In the swivel of a heavy robot, this gear takes the swivel motor's drive to a hollow reducer shaft, at up to 700 rpm and 223 N m, in grease. The shaft is 160 mm across and its end face, the datum, has six M8 threads on a 134 mm circle; the motor's pinion has 26 teeth of module 2.5, stands 167.5 mm off the axis and reaches from 8 to 34 mm above the datum, while a cable sleeve of 100 mm passes up the middle. The chamber is 284 mm across and runs from 21 mm below the datum to 42 mm above it, and 600 gears are needed a year.

The centre distance fixes the teeth: 2 × 167.5 / 2.5 − 26 = 108, on a 275 mm blank. At 223 N m the tooth force is 223 / 0.135 = 1,650 N, which a face of 22 mm in case-hardened 16MnCr5 carries easily. The face lies from 10 to 32 mm, so the pinion overlaps it by 2 mm at each end.

I turn it from a thick-walled ring, drill it, hob it, harden it and then grind the pilot, because hardening moves the bore that has to centre the gear. That pilot is 160 mm across and reaches 6 mm down over the shaft. The web on the shaft's end is 18 mm thick, with six 9 mm holes. Above it a recess of 236 mm takes weight out and sinks the M8 heads below the gear's top face. It leaves about 14 mm of rim under the teeth. The 106 mm bore clears the cable sleeve by 3 mm all round.

The model, in CadQuery:

```python
"""Centre gear, in the robot's coordinates: z points up, and the shaft's end face, the datum, lies at z = 262."""

import math
import cadquery as cq

LEAD = 0.5  # lead-in chamfer
CLEARANCE = {3: 3.4, 4: 4.5, 5: 5.5, 6: 6.6, 8: 9, 10: 11, 12: 13.5, 16: 17.5}


def polar(radius, angle):
    return radius * math.cos(math.radians(angle)), radius * math.sin(math.radians(angle))


def ring(radius, count):
    return [polar(radius, 360 * k / count) for k in range(count)]


SWIVEL_INPUT_R, SWIVEL_INPUT_TOP = 80, 262
CENTRE_GEAR_BOLTS = ring(67, 6)
SWIVEL_MODULE = 2.5
CENTRE_TEETH = 108
BACKLASH = 0.1
CENTRE_FROM, CENTRE_TO = 272, 294
CENTRE_WEB = 280


def half_tooth(module, teeth, radius, backlash):
    """Half the angle of a 20 degree involute tooth at a radius."""
    pitch, pressure = module * teeth / 2, math.radians(20)
    roll = math.acos(min(1, pitch * math.cos(pressure) / radius))
    return math.degrees((math.pi * module / 2 - backlash) / (2 * pitch) + math.tan(pressure) - pressure - math.tan(roll) + roll)


def tip_d(module, teeth):
    return module * (teeth + 2)


def centre_gear_section():
    """The (radius, z) corners of the turned blank: up its outside, then down its bore."""
    foot = SWIVEL_INPUT_TOP - 6
    hub, rim = 180 / 2, tip_d(SWIVEL_MODULE, CENTRE_TEETH) / 2
    bore, recess = 106 / 2, 236 / 2
    return [
        (hub - LEAD, foot),
        (hub, foot + LEAD),
        (hub, CENTRE_FROM),
        (rim - LEAD, CENTRE_FROM),
        (rim, CENTRE_FROM + LEAD),
        (rim, CENTRE_TO - LEAD),
        (rim - LEAD, CENTRE_TO),
        (recess + LEAD, CENTRE_TO),
        (recess, CENTRE_TO - LEAD),
        (recess, CENTRE_WEB),
        (bore + LEAD, CENTRE_WEB),
        (bore, CENTRE_WEB - LEAD),
        (bore, SWIVEL_INPUT_TOP + LEAD),
        (bore + LEAD, SWIVEL_INPUT_TOP),
        (SWIVEL_INPUT_R, SWIVEL_INPUT_TOP),
        (SWIVEL_INPUT_R, foot + LEAD),
        (SWIVEL_INPUT_R + LEAD, foot),
    ]


def tooth_gap(module, teeth, start, end, backlash):
    """The gap that follows the tooth on +x."""
    pitch = module * teeth / 2
    root, tip = pitch - 1.25 * module, pitch + 1.05 * module
    radii = (tip, root + 0.4 * (tip - root), root)
    near = [polar(r, half_tooth(module, teeth, r, backlash)) for r in radii]
    far = [polar(r, 360 / teeth - half_tooth(module, teeth, r, backlash)) for r in radii]
    return (
        cq.Workplane("XY", origin=(0, 0, start))
        .moveTo(*near[0])
        .threePointArc(near[1], near[2])
        .lineTo(*far[2])
        .threePointArc(far[1], far[0])
        .close()
        .extrude(end - start)
    )


# turned blank, its seam in the middle of a tooth gap
gear = (
    cq.Workplane("XZ")
    .polyline(centre_gear_section())
    .close()
    .revolve(360, (0, 0, 0), (0, 1, 0))
    .rotate((0, 0, 0), (0, 0, 1), 180 / CENTRE_TEETH)
)

bolt_holes = (
    cq.Workplane("XY", origin=(0, 0, CENTRE_WEB + 1))
    .pushPoints(CENTRE_GEAR_BOLTS)
    .circle(CLEARANCE[8] / 2)
    .extrude(SWIVEL_INPUT_TOP - CENTRE_WEB - 2)
)

gap = tooth_gap(SWIVEL_MODULE, CENTRE_TEETH, CENTRE_FROM, CENTRE_TO, BACKLASH).val()
gaps = cq.Compound.makeCompound(
    [gap.rotate(cq.Vector(0, 0, 0), cq.Vector(0, 0, 1), 360 * k / CENTRE_TEETH) for k in range(CENTRE_TEETH)]
)

result = gear.cut(bolt_holes).cut(cq.Workplane(obj=gaps))
```
